- An upright ornament on each side of a robot's head, which makes the robot easy to recognise above benches.
- Datum: the head's tilt axis; y to the back, z up; mm.
- It is fixed to the helmet's side, a flat upright face from y = −65 to 38 and z = 20 to 64. No screw may show, and the helmet has no holes there.
- The helmet's crown is at z = 133; the fin should be seen above it.
- Height limit: z = 250, for doorways.
- It moves with the head, may be brushed by sleeves and hands, and carries no load.
- The same piece serves left and right. 100 a year.

Since one piece must serve both sides, the fin is a flat plate, the same on both faces. It is 8 mm thick, stiff enough for a tall free tip.

It is printed in black PA12 powder, which needs no paint; 100 small plates fit between other parts in the printer.

The broad lower part covers nearly half of the helmet's flat side and is glued there, so no fastener shows. From it a narrow blade sweeps up and back to about z = 181. That is nearly 50 mm above the crown, and well below the doorway limit.

All edges have a 1.5 mm chamfer and the outline's tips are rounded, so that a sleeve slides off. The rest of the outline is styling.

The model, in FreeCAD:

```python
"""Fin. Here z counts from the floor, with the lift down: the head's tilt axis is at y = 0, z = 1420."""

import FreeCAD as App
import Part
from FreeCAD import Vector

FIN = [(-62, 1432, 10), (-38, 1411, 14), (2, 1440, 10), (6, 1484), (66, 1596, 3), (58, 1602, 3), (-12, 1502), (-44, 1470, 10)]
FIN_T = 8

points = [Vector(-FIN_T / 2, c[0], c[1]) for c in FIN]
fin = Part.Face(Part.makePolygon(points + points[:1])).extrude(Vector(FIN_T, 0, 0))

for u, v, radius in (c for c in FIN if len(c) > 2):
    corner = [e for e in fin.Edges if e.CenterOfMass.distanceToPoint(Vector(0, u, v)) < 0.001]
    fin = fin.makeFillet(radius, corner)

rims = [e for e in fin.Edges if abs(abs(e.CenterOfMass.x) - FIN_T / 2) < 0.001]
fin = fin.makeChamfer(1.5, rims)

result = fin
Part.show(result)
```
